A driven wheel of a robotic mower needs a body between its steel hub and its soft tyre, 60,000 times a year, for wet grass and soil. From the hub's inner end outward, the hub is a hexagon 22 mm across flats from 0 to 35 mm on a 12 mm shaft that ends at 38 mm, where an 18 mm washer clamps the wheel; the tyre covers 10 to 48 mm at a bore of 185 mm, and a cap of 177 mm snaps in with its bead at 40 mm. The motor mount has a fixed ring of 52 mm bore that ends at 5 mm, and grass must not wind onto the shaft inside it; the wheel carries up to 118 N and 9 Nm.

The body has to grip a steel hexagon and hold a soft tyre without glue. It is moulded in PP round the hub, and a TPE tyre moulded over it bonds to PP.

At 9 Nm the hexagon presses on the plastic with about 3 MPa over its 35 mm, a small part of what PP stands. A 3 mm web covers the hub's outer end and takes the washer. Twenty radial ribs carry the load from the middle to the rim, and ten short ones tie in the hub's boss.

The tyre's seat is highest in its middle and falls by 0.5 mm to both edges, so both mould halves draw off it. Inside the outer edge a 0.5 mm lip holds the cap's bead. The lip is an undercut in the outer mould half, so the steel round the seat must draw off first; the rim can then spring out by 0.5 mm as the core inside it leaves. A ring of 48 mm diameter reaches into the fixed ring of the mount and overlaps it by 5 mm, as a labyrinth against grass.

The part in CadQuery (millimetres):

```python
"""Rim. z is the distance from the mower's middle; the hub's inner end, the brief's 0 mm, is at z = 151, and outward is +z."""

import math
import cadquery as cq

RIM_R = 92.5
RIM_WALL = 3.5
TYRE_X, TYRE_W, LUGS = 180, 38, 20  # the tyre's middle and width; the number of long ribs, with half as many short ones
WEB_X = 186
HUB_X = 151
SHAFT_D = 12
HUB_FLATS = 22


def pin(d, z0, z1):
    return cq.Workplane("XY", origin=(0, 0, z0)).circle(d / 2).extrude(z1 - z0)


def ribs(count, r0, r1, z0, z1, t=2.2):
    """Radial ribs from r0 to r1, extruded from z0 to z1 with draft."""
    return (
        cq.Workplane("XY", origin=(0, 0, z0))
        .polarArray((r0 + r1) / 2, 0, 360, count)
        .rect(r1 - r0, t)
        .extrude(z1 - z0, taper=0.6)
    )


def turned(profile):
    """A profile (r, z), revolved about z."""
    return cq.Workplane("XZ").polyline(profile).close().revolve(360, (0, 0, 0), (0, 1, 0))


def hexagon(flats, z0, z1):
    return cq.Workplane("XY", origin=(0, 0, z0)).polygon(6, 2 * flats / math.sqrt(3)).extrude(z1 - z0)


TYRE_IN, TYRE_OUT, RIM_BORE = TYRE_X - TYRE_W / 2, TYRE_X + TYRE_W / 2, RIM_R - RIM_WALL
RIM_FACE = [(RIM_R - 0.5, TYRE_IN), (RIM_R, TYRE_X), (RIM_R - 0.5, TYRE_OUT)]
BEAD_X = WEB_X + 5


def make_rim():
    body = turned([
        (0, HUB_X), (14.8, HUB_X), (15.2, WEB_X), (RIM_BORE - 0.3, WEB_X), (RIM_BORE + 0.1, TYRE_IN),
        *RIM_FACE, (RIM_BORE + 0.3, TYRE_OUT), (RIM_BORE - 0.3, BEAD_X + 1.6),
        (RIM_BORE + 0.2, BEAD_X + 0.6), (RIM_BORE + 0.2, WEB_X + 3), (0, WEB_X + 3),
    ])
    return (
        body
        .union(turned([(21, WEB_X + 0.5), (24, WEB_X + 0.5), (23.6, HUB_X), (21.4, HUB_X)]))
        .union(ribs(LUGS, 22.5, RIM_BORE + 1, WEB_X + 0.5, TYRE_IN + 2, 2.4))
        .union(ribs(LUGS // 2, 13.5, 22, WEB_X + 0.5, HUB_X + 1, 2.6))
        .cut(hexagon(HUB_FLATS, HUB_X - 1, WEB_X))
        .cut(pin(SHAFT_D + 0.3, WEB_X - 1, WEB_X + 4))
    )


result = make_rim()
```
